This shaft joins a quadcopter's propeller to its gear wheel. Heights are from the wheel's underside. The wheel has a 1.74 mm bore, 2.9 mm long. Two bronze bushes of 1.58 mm bore sit at 3.1 to 4.8 mm and at 18.8 to 20.5 mm. The propeller's foot is at 20.8 mm, with a blind bore 1.24 mm across and 3.9 mm deep. A fixed stop lies 0.7 mm below the wheel. The wheel is fitted first, over the top end, then both go up through the bushes from below, and the propeller is pressed on last with about 60 N, against the stop. It turns at 12,600 rpm, may lift 0.2 mm, pulls up with 0.25 N and sees 7 mN m when the propeller is blocked. Yearly need: 400,000.

Everything passes over the top end, so each step must be thinner than the one below: 1.8 mm under the wheel, a 1.5 mm journal and a 1.3 mm tip. No gripping surface then scrapes through a bush.

That shape suits cold heading from 1.8 mm wire, which wastes no metal and is fast enough for 400,000 a year. 304 stainless won't rust in the bushes.

A head, 2.8 mm across and 0.6 mm thick, stops the wheel from slipping off and leaves 0.1 mm to the stop. While the propeller goes on, it rests there, and the push bypasses gears and bushes. The tip then sees 60 / 1.33 = 45 MPa.

Straight knurls of 12 shallow flutes, 0.06 mm tight in wheel and propeller, carry the torque. A blocked propeller twists the tip, 1.22 mm across at the flutes' roots, to about 20 MPa.

The journal begins at 2.8 mm, so the taper stays out of the lower bush even when the shaft lifts. Overall the shank is 24.7 mm long.

The model, in build123d:

```python
"""Shaft."""

import math
from build123d import *

WHEEL_BOTTOM = 24.3
WHEEL_HUB = 2.9
SHAFT_D, SHAFT_HEAD = 1.5, (2.8, 0.6)
WHEEL_SEAT, HUB_SEAT = 1.8, 1.3  # over the knurls: the wheel passes over the journal, and the tip passes through the bushes
HUB_FOOT = 45.1
HUB_BORE = 3.9
SHAFT_LONG = HUB_FOOT + HUB_BORE - WHEEL_BOTTOM


def lean(degrees):
    return math.tan(math.radians(degrees))


def polar(angle, radius, z=0.0):
    return Vector(radius * math.cos(math.radians(angle)), radius * math.sin(math.radians(angle)), z)


def pin(d, z0, z1, at=(0, 0), draft=0.7):
    """A boss or core pin, d across at z0, that narrows toward z1 (or widens, with a negative draft)."""
    plane, long = Plane((*at, z0), x_dir=(1, 0, 0), z_dir=(0, 0, z1 - z0)), abs(z1 - z0)
    return Solid.make_cone(d / 2, d / 2 - long * lean(draft), long, plane) if draft else Solid.make_cylinder(d / 2, long, plane)


def fluted(d, z0, z1, count, deep, wide, at=(0, 0)):
    """A pin with round flutes along it: a straight knurl, or as a hole a seat with crush ribs."""
    r = wide * wide / (8 * deep) + deep / 2
    return pin(d, z0, z1, at, 0).cut(*(pin(2 * r, z0, z1, tuple(Vector(*at) + polar(360 * (k + 0.5) / count, d / 2 - deep + r))[:2], 0) for k in range(count)))


def shaft_knurls():
    """The diameter and the ends of the knurls under the wheel and the propeller, from the head's face."""
    return [(WHEEL_SEAT, 0.4, WHEEL_HUB - 0.4), (HUB_SEAT, HUB_FOOT - WHEEL_BOTTOM + 0.4, SHAFT_LONG - 0.3)]


def shaft_profile():
    """Radius and height from the head's face: wheel's seat, journal and tip, each thinner than the last."""
    (head, high), seat, r, tip, step = SHAFT_HEAD, WHEEL_SEAT / 2, SHAFT_D / 2, HUB_SEAT / 2, HUB_FOOT - WHEEL_BOTTOM
    return [(0, -high), (head / 2 - 0.2, -high), (head / 2, 0.2 - high), (head / 2, 0), (seat, 0), (seat, WHEEL_HUB - 0.4), (r, WHEEL_HUB - 0.1), (r, step - 0.25), (tip, step),
            (tip, SHAFT_LONG - 0.3), (tip - 0.17, SHAFT_LONG), (0, SHAFT_LONG)]


with BuildPart() as shaft:
    with BuildSketch(Plane.XZ):
        Polygon(*shaft_profile(), align=None)
    revolve(axis=Axis.Z)
    for d, z0, z1 in shaft_knurls():
        add(pin(d + 0.2, z0, z1, draft=0) - fluted(d, z0, z1, 12, 0.04, d / 8), mode=Mode.SUBTRACT)

result = shaft.part
```
